Design the pivot on which a piano-playing hand hangs and swings, ±40°, under a robot's forearm.

Heights are from the underside of the hand's plate, upward.
- Plate: 6.35 mm thick, with a 15.5 mm reamed bore on the axis and three M3 threads on 10.5 mm radius. You fasten from below; one of the three positions also takes the stud of an M3 cable standoff.
- Forearm: two 6901 bearings (12 × 24 × 6 mm), the lower from 11.35 mm, the upper ending at 37.35 mm, with a spacer between the inner rings. The housing's lip below them has a 20 mm bore.
- On top: a 1 mm shim and an M12 × 1 nut, 6 mm high. A cover's roof is at 47.8 mm.

The hand weighs 2.6 kg. A hard chord lifts it with up to 4 N m about the lower bearing. Indoors, 24 a year.

Both bearings, the plate's bore and the nut share one axis, so this is a turned part. Stainless 303 cuts freely and needs no coating, which would change the fit of the seats.

From below there is a flange 28 mm across and 4 mm thick, which takes 5.5 mm screw heads on the 10.5 mm radius. Above it a 15.47 mm pilot centres the hand's plate and runs on, through the housing's lip with over 2 mm to spare, to the lower bearing. There it narrows to 14.8 mm, so it presses only on the inner ring.

The 12 mm journal then carries bearings, spacer, shim and nut, and ends 1.5 mm past the nut, 2 mm under the roof. The nut clamps the inner rings against the shoulder, so the hand has no end play of its own.

A 6 mm bore runs through. The journal's stress is 4,000/159 = 25 MPa, far below yield.

The model, in CadQuery:

```python
"""Wrist shaft. Its z = 0 lies 10.35 above the underside of the hand's plate; z points up."""

import cadquery as cq

PLATE = 6.35
CLIP_OFFSET = 10.5
LIP = 2
WRIST_Z = (-1, 27)
PALM_TOP = -4
PALM_LOW = PALM_TOP - PLATE
WRIST_SCREWS = CLIP_OFFSET

WRIST_PILOT, WRIST_BORE, WRIST_FLANGE = 15.5, 6, PALM_LOW - 4
WRIST_SHAFT = [
    (13.5, WRIST_FLANGE),
    (14, WRIST_FLANGE + 0.5),
    (14, PALM_LOW),
    (WRIST_PILOT / 2 - 0.015, PALM_LOW),
    (WRIST_PILOT / 2 - 0.015, WRIST_Z[0] + LIP - 0.3),
    (7.4, WRIST_Z[0] + LIP),
    (6, WRIST_Z[0] + LIP),
    (6, WRIST_Z[1] + 7.8),
    (5.3, WRIST_Z[1] + 8.5),
]
profile = [(WRIST_BORE / 2, WRIST_FLANGE), *WRIST_SHAFT, (WRIST_BORE / 2, WRIST_Z[1] + 8.5)]

result = (
    cq.Workplane("XZ")
    .polyline(profile)
    .close()
    .revolve(360, (0, 0), (0, 1))
    .copyWorkplane(cq.Workplane("XY", origin=(0, 0, WRIST_FLANGE)))
    .polarArray(WRIST_SCREWS, -90, 360, 3)
    .circle(3.2 / 2)
    .cutBlind(4)
)
```
